Four push switches of an outdoor mower sit behind open holes in a plastic console. Something must close those holes against rain and still pass on a finger's push.
- Console face: flat, 109.6 × 79.6 mm, corner radius 6. Datum is its centre, u lengthwise, v across.
- Switch holes: 15 mm diameter at u 17 and 36, v ±19. The plungers end 0.1 to 0.2 mm under the part and need 3 to 4 N.
- Three 3 mm light pipes come through at u 17, v −8, 0 and 8.
- A 40 mm stop button moves through a 40.6 mm hole at u −15.
- A raised pad, 8 × 18 mm with corner radius 3.5, stands at u −46.
- Sun, rain, wet gloves. 4,000 a year.

Separate rubber caps would mean four more seals. One film over the whole face closes all four holes with a single bond. That bond is narrowest between a switch hole and a light pipe, at 1.8 mm, so the film must be pressed down well there.

PET 0.15 mm thick is thin enough to give over a 15 mm hole, and tough enough for years of pressing. It must be a UV-stabilised outdoor grade: plain PET turns brittle in the sun, and would crack over the switches and let the rain in. It needs no forming, because the plungers end just below it. A steel-rule die cuts it from sheet with adhesive on the back. The adhesive is left out in a 12 mm circle over the middle of each switch hole, or the film would stick to the plungers; the bond round the holes keeps its full width.

The outline is 109 × 79 mm, so a 0.3 mm border of console protects the edge from being peeled. The openings are a little larger than what passes through them: 41.2 mm for the stop button, which must never rub, 3.4 mm for the light pipes, and 0.3 mm all round the raised pad.

The part in FreeCAD (millimetres):

```python
"""Keypad film."""

import FreeCAD as App
import Part
from FreeCAD import Vector

PANEL_L = 110
PANEL_W = 80
PANEL_R = 6
STOP_U = -15
STOP_D = 40
RAIN_U = -46
RAIN_PAD = (8, 18, 1)
LIGHTS, LIGHT_D, FILM_T = [(17, v) for v in (-8, 0, 8)], 3, 0.15


def rounded_plate(length, width, radius, u=0):
    """Plate of film thickness centred on (u, 0), with rounded corners."""
    plate = Part.makeBox(length, width, FILM_T, Vector(u - length / 2, -width / 2, 0))
    corners = [e for e in plate.Edges if e.BoundBox.ZLength > FILM_T / 2]
    return plate.makeFillet(radius, corners)


film = rounded_plate(PANEL_L - 1, PANEL_W - 1, PANEL_R - 0.5)

openings = [
    Part.makeCylinder(STOP_D / 2 + 0.6, FILM_T, Vector(STOP_U, 0, 0)),
    rounded_plate(RAIN_PAD[0] + 0.6, RAIN_PAD[1] + 0.6, 3.8, RAIN_U),
]
for u, v in LIGHTS:
    openings.append(Part.makeCylinder(LIGHT_D / 2 + 0.2, FILM_T, Vector(u, v, 0)))

result = film.cut(openings)
Part.show(result)
```
